A clamp meter warns its user of a live wire near the jaw's tip. This part picks up the wire's electric field and passes it to the circuit through one lead.

- It lies on the flat plastic floor of a curved hollow in the jaw's shoulder, about 10.8 mm wide between the walls.
- A rubber cover lies 3 mm above the floor and must not be cut.
- The lead is 1.3 mm over its insulation and is soldered on by hand.
- It carries no load and no noticeable current. It must stay in place when the meter is dropped.
- The jaw may reach 110 °C.
- 50,000 a year.

Field pick-up needs only a conducting area that solders easily. The part is a flat blank of 0.3 mm brass strip, tinned for the lead, and stuck to the floor. A wire end alone would offer far less area, and a formed part would gain nothing.

It measures 7 x 8 mm. The 7 mm lies across the hollow and leaves over 3 mm in all, so it can be placed by hand without touching a wall. With the lead lying on top, the height is 0.3 + 1.3 = 1.6 mm, well under the rubber.

The corners are rounded to 1 mm, so that they cannot cut rubber or fingers.

The model, in FreeCAD:

```python
"""Antenna."""

import FreeCAD as App
import Part
from FreeCAD import Vector

ANTENNA = (7, 8, 0.3)

length, width, height = ANTENNA
box = Part.makeBox(length, width, height, Vector(-length / 2, -width / 2, 0))

vertical_edges = [
    e for e in box.Edges
    if abs(e.Vertexes[0].Z - e.Vertexes[1].Z) > height / 2
]
result = box.makeFillet(1, vertical_edges)

Part.show(result)
```
